- Closes the top of a small chamber that holds a neon lamp and resistor at mains voltage, and keeps a contact strip from lifting out.
- Datum: the seat's plane and its rear edge; x from the middle.
- Seat: 18 wide, 20.8 long, sunk 1.5 below the surface round it, but 1.35 in front; both rear corners are cut off by 2.
- Chamber walls below the seat: inner faces at x = -8.6 and +6.8. Each has an opening 4.8 wide and 3.5 high, centred 7.3 forward, with its top edge 6.5 below the seat.
- The strip is 3.4 wide. Its top lies 0.05 below the seat's plane and stands out 0.45 behind the rear edge; lower down the strip bows out to 1.85, to press on the fuse link. It is dead when the link is out. A gap 5 wide is free above it.
- Fitted once, from above, by hand. 150,000 a year.

The chamber's walls already have openings, so the lid can hold itself: a 1.5 mm plate with two snap legs, moulded in unfilled flame-retardant PA6. It ends flush with the surface round it, but 0.15 mm proud in front, and has 0.15 mm of play at its edges.

The legs stand against the chamber walls, one further out than the other, as the chamber is off centre. Each is 4.2 mm wide and 1.05 mm thick. Its barb catches 6.7 mm below the seat, which leaves 0.2 mm under the opening's edge. To pass the wall it bends by about 0.5 mm: 3 x 1.05 x 0.5/(2 x 6.7²) = 1.8% strain, easy for a single fitting. A slope below the barb leads it in.

A tongue, 4.6 mm wide, reaches 0.9 mm past the rear edge. It covers the top of the contact strip, so the strip can't rise. It doesn't cover the bow below, which stands out up to 0.95 mm further and is bare when the fuse link is out; the strip is then dead.

The part in build123d (millimetres):

```python
"""Carrier insert. The seat's plane is at z = 40.5 and its rear edge at y = 3.8; forward is -y."""

from build123d import *

PLAN = Plane((0, 0, 0), x_dir=(0, -1, 0), z_dir=(0, 0, 1))
LEFT, RIGHT = -1, 1
PLAY = 0.2
BOX_TOP = 42
CHAMBER_X = (-8.6, 6.8)
LID_BACK, LID_FRONT, LID_HALF, LID_T, LID_LEG, LID_CATCH = -3.8, 17, 9, 1.5, 3.5, 34
LID_SEAT = BOX_TOP - LID_T


def shape(*points):
    """A polygon with its corners rounded."""
    with BuildSketch() as s:
        Polygon(*[p[:2] for p in points], align=None)
        for p in points:
            if len(p) == 3:
                fillet(s.vertices().sort_by_distance((*p[:2], 0))[0], p[2])
    return s.sketch


def rect(a0, b0, a1, b1, *radius):
    return shape((a0, b0, *radius), (a1, b0, *radius), (a1, b1, *radius), (a0, b1, *radius))


def mirrored(half):
    """A plan's points on both sides of x = 0."""
    return [(p[0], -p[1], *p[2:]) for p in half[::-1]] + list(half)


def lid_plan(gap):
    return shape(*mirrored([(LID_BACK + gap, LID_HALF - 2 - gap), (LID_BACK + 2 + gap, LID_HALF - gap), (LID_FRONT - gap, LID_HALF - gap)]))


with BuildPart() as p:
    with BuildSketch(PLAN.offset(LID_SEAT)):
        add([lid_plan(0.15), rect(-4.7, -2.3, 0, 2.3, 0.5)])
    extrude(amount=LID_T)
    for side, wall in zip((LEFT, RIGHT), CHAMBER_X):  # snap legs
        leg = [(-1.2, LID_SEAT), (-0.15, LID_SEAT), (-0.15, LID_CATCH - PLAY), (0.45, LID_CATCH - PLAY), (0.45, LID_CATCH - 0.8), (-0.25, LID_CATCH - 3), (-1.05, LID_CATCH - 3)]
        with BuildSketch(Plane.XZ.offset(LID_LEG)):
            add(shape(*[(wall + side * x, z) for x, z in leg]))
        extrude(amount=2.1, both=True)

result = p.part
```
